- Holds the pilot's small camera at the nose of a drone, tilted by hand from level to 40° up, with a stop at each end.
- Datum: the line between two round pillars, 5.5 mm thick and 38.4 mm apart, at the face of the plate they stand on. A second plate closes them off 20 mm above. Neither plate reaches more than 7 mm ahead of that line.
- Camera: 20 mm wide, 21 mm high, 14 mm long, 8 g, with an M2 thread in each side. These threads are the tilt axis, 14 mm ahead of the pillars and 6 mm up. The camera's flat back is 6.5 mm behind the axis, and its underside 7 mm below.
- A thin lead leaves the back near its middle. It runs to a video transmitter 37.8 mm wide, whose front stands 4.2 mm behind the datum.
- The angle must hold in flight, through vibration and wind.
- The part goes on before the upper plate. 200 a year.

Two hundred a year don't pay for a mould, and the shape has bores in two directions, so I print it in PA12 powder. The pillar bores are then reamed to 5.45 mm. That is 0.05 mm tight, and a 0.8 mm slit lets each collar slide on by hand. The collars are 19.7 mm high, which leaves 0.3 mm under the upper plate.

A wing 2.5 mm thick stands on each side of the camera. Nylon has little spring, so a rubber washer under each M2 screw keeps the friction that holds the angle. The screws go in with thread lock, so that they turn with the camera and don't back out.

A bridge behind the camera joins the two halves and makes both stops. Its front face touches the camera's back when level. Its top edge lies 6.5 × tan 20° = 2.4 mm below the axis, just where the back arrives at 40°. A groove in the top, 12 mm wide and 1.5 mm deep, gives the lead room at full tilt.

The model, in build123d:

```python
"""Camera mount. Two cheeks on the nose standoffs, with a wing each side of the flight camera."""

import math
from build123d import *

PLAY = 0.3  # between cut or printed faces and what they pass
LEG_H = 62
BOTTOM_T = 3
STANDOFF_H = 20
ARM_Z = LEG_H + BOTTOM_T
STANDOFF_X = 19.2
NOSE_Y = -108
COLLAR_OD, COLLAR_BORE, COLLAR_H, LEAD_IN = 8, 5.45, STANDOFF_H - PLAY, 0.3  # reamed, to grip a standoff
SLIT = 0.8  # slit collars spring open under a finger's force
CAMERA_W = 20
CAMERA_L = 14
CAMERA_TILT_MAX = 40
CAMERA_PIVOT = (-122, 71)
CAMERA_FACE = 7.5
WING_T = 2.5
LEAD_GROOVE = (12, 1.5)  # across, deep
SIDES = (-1, 1)


def pairs(*places):
    return [(side * x, y) for x, y in places for side in SIDES]


def lobe(x, y, radius):
    """A stop of an outline that it wraps round; a plain (x, y, radius) is a rounded corner."""
    return x, y, radius, True


def contour(stops):
    """A face of straight lines and tangent arcs through corners and round lobes, anticlockwise."""
    count, edges, lines = len(stops), [], []
    wrap = [s[2] if len(s) > 3 else 0 for s in stops]
    at = [Vector(s[0], s[1]) for s in stops]
    for a in range(count):
        b = (a + 1) % count
        span = at[b] - at[a]
        way = span.normalized().rotate(Axis.Z, math.degrees(math.asin((wrap[a] - wrap[b]) / span.length)))
        out = Vector(way.Y, -way.X)
        lines.append([at[a] + out * wrap[a], at[b] + out * wrap[b], way])
    for k, stop in enumerate(stops):
        before, after = lines[k - 1], lines[k]
        if not wrap[k]:
            trim = stop[2] * math.tan(math.radians(before[2].get_angle(after[2])) / 2)
            before[1], after[0] = at[k] - before[2] * trim, at[k] + after[2] * trim
        if (before[1] - after[0]).length > 1e-6:
            edges.append(Edge.make_tangent_arc(before[1], before[2], after[0]))
    edges += [Edge.make_line(a, b) for a, b, _ in lines]
    face = Face(Wire(edges))
    return face if face.normal_at().Z > 0 else -face


def section(points):
    """A half section (radius, height) to revolve about z."""
    return Face(Wire.make_polygon([(r, 0, z) for r, z in points]))


def standoff_bore(x, slit_at):
    """The bore of a collar that is pushed down over a standoff, with its lead-in and its slit, in the part that is being built."""
    r = COLLAR_BORE / 2
    bore = section([(0, 0), (r + LEAD_IN, 0), (r, LEAD_IN), (r, STANDOFF_H), (0, STANDOFF_H)])
    add(Pos(x, 0) * Solid.revolve(bore, 360, Axis.Z), mode=Mode.SUBTRACT)
    add(Pos(x, 0) * Rot(0, 0, slit_at) * Pos(0, -SLIT / 2) * Solid.make_box(COLLAR_OD / 2 + 0.5, SLIT, STANDOFF_H), mode=Mode.SUBTRACT)


y, z = CAMERA_PIVOT[0] - NOSE_Y, CAMERA_PIVOT[1] - ARM_Z
inner, r, back = CAMERA_W / 2, COLLAR_OD / 2 - 0.1, CAMERA_L - CAMERA_FACE
bridge_l, bridge_h = 2 - y - back, z - back * math.tan(math.radians(CAMERA_TILT_MAX / 2))
with BuildPart() as mount:
    with BuildSketch():
        with Locations(*pairs(((inner + STANDOFF_X + r) / 2, 0))):
            RectangleRounded(STANDOFF_X + r - inner, 2 * r, r - 1)
    extrude(amount=COLLAR_H)
    with BuildSketch(Plane.YZ.offset(inner), Plane.YZ.offset(-inner - WING_T)):
        add(contour([lobe(y, z, 4.2), (y + 5, 0, 4), (0, 0, 0), (0, STANDOFF_H - 1, 0), (-7, STANDOFF_H - 1, 4)]))
    extrude(amount=WING_T)
    with Locations((0, y + back, 0)):  # the camera's back meets this bridge at both ends of its tilt
        Box(2 * inner + 2, bridge_l, bridge_h, align=(Align.CENTER, Align.MIN, Align.MIN))
        with Locations((0, 0, bridge_h)):  # at full tilt the camera's lead dips into this groove
            Box(LEAD_GROOVE[0], bridge_l, LEAD_GROOVE[1], align=(Align.CENTER, Align.MIN, Align.MAX), mode=Mode.SUBTRACT)
    for side in SIDES:
        standoff_bore(side * STANDOFF_X, 90)
    with Locations((0, y, z)):
        Cylinder(1.15, 2 * STANDOFF_X, rotation=(0, 90, 0), mode=Mode.SUBTRACT)

result = mount.part
```
